This part holds the front bearing of a conveyor's drive shaft. Take the shaft's axis and the bearing's pulley-side face as datum. The bearing is a 6202, 35 mm outside and 11 mm wide, and its outer ring stands still. A spacer and the pulley follow behind that face. The supporting cross beam has a vertical face 137 mm from the axis; 7 mm in front of the datum face it has 6.6 mm screw holes at heights −11 and +1 mm, and sliding holes for 4 mm dowels at −18.5 and +9 mm. A bar lies 23.8 mm above the axis and a guard 23 mm below. Belt tension pulls the bearing towards the beam with about 200 N. The conveyor runs indoors, and 60 are built a year.

The belt pulls along the line from bearing to beam, so a straight bar butted against the beam works in compression. Its section of 14 × 45 mm carries 200 / 630 = 0.3 MPa. Position matters more than strength here.

I mill it from 6061 flat bar. The 45 mm height leaves 5 mm of wall around the bearing and fits between the bar above and the guard below. The free end is rounded about the shaft's axis.

The seat is bored to 35.01 mm, so that the standing ring slides in by hand. It is 11 mm deep; the remaining 3 mm form a lip with a 30 mm opening, which stops the outer ring and clears the inner one.

The butt end has two M6 threads 17 mm deep. Two dowel seats beside them grip their pins over 10 mm, so the arm returns to the same place whenever it has been off.

CAD program (CadQuery, mm):

```python
"""Drive arm. Holds the front bearing of the drive shaft.

The origin is on the shaft's axis, in the middle of the arm's thickness: 7 mm in front of the bearing's pulley-side face.
x points to the beam, y to the pulley and z up.
"""

import cadquery as cq

PITCH = {3: 0.5, 4: 0.7, 5: 0.8, 6: 1, 8: 1.25, 12: 1.75}
TAP_DRILL = {3: 2.5, 4: 3.3, 5: 4.2, 6: 5, 8: 6.8, 12: 10.2}
LEAD_IN = 0.5
PIN_D = 4  # ISO 2338 dowels that locate the butt joints
TIGHT = 0.01
PRESS = 0.03
IDLER_X = 371
SPAN = 750
DRIVE_X = IDLER_X - SPAN
BEAM_XS = (-232, 212)
BEAM_T = 20
ARM_T = 14
ARM_H = 45
ARM_SCREW_ZS = (-11, 1)
ARM_PIN_ZS, ARM_PIN_SEAT = (-18.5, 9), 10
DRIVE_ARM_L = BEAM_XS[0] - BEAM_T / 2 - DRIVE_X
BEARING_D = 35
BEARING_W = 11
BEARING_LIP_D = 30
HOUSING_D = BEARING_D + TIGHT


def tap(body, points, m, depth):
    """A blind thread, drilled three pitches deeper."""
    return body.pushPoints(points).cboreHole(TAP_DRILL[m], m, depth, depth=depth + 3 * PITCH[m])


def seat(body, points, d, depth):
    """A reamed or bored seat with its lead-in."""
    return body.pushPoints(points).cskHole(d, d + 2 * LEAD_IN, 90, depth=depth)


def pin_seat(body, points, depth):
    """A blind hole that grips a dowel, drilled deeper than it is reamed."""
    body = body.pushPoints(points).hole(PIN_D - 0.2, depth + 1.5)
    return seat(body, points, PIN_D - PRESS, depth)


back = cq.Workplane("ZX", origin=(0, ARM_T / 2, 0))
end = cq.Workplane("YZ", origin=(DRIVE_ARM_L, 0, 0))

arm = (
    cq.Workplane("XY")
    .box(DRIVE_ARM_L, ARM_T, ARM_H, centered=(False, True, True))
    .union(cq.Workplane("XZ", origin=(0, ARM_T / 2, 0)).circle(ARM_H / 2).extrude(ARM_T))
)
arm = arm.copyWorkplane(back).pushPoints([(0, 0)]).hole(BEARING_LIP_D)
arm = seat(arm, [(0, 0)], HOUSING_D, BEARING_W)
arm = tap(arm.copyWorkplane(end), [(0, z) for z in ARM_SCREW_ZS], 6, 17)
arm = pin_seat(arm, [(0, z) for z in ARM_PIN_ZS], ARM_PIN_SEAT)

result = arm
```
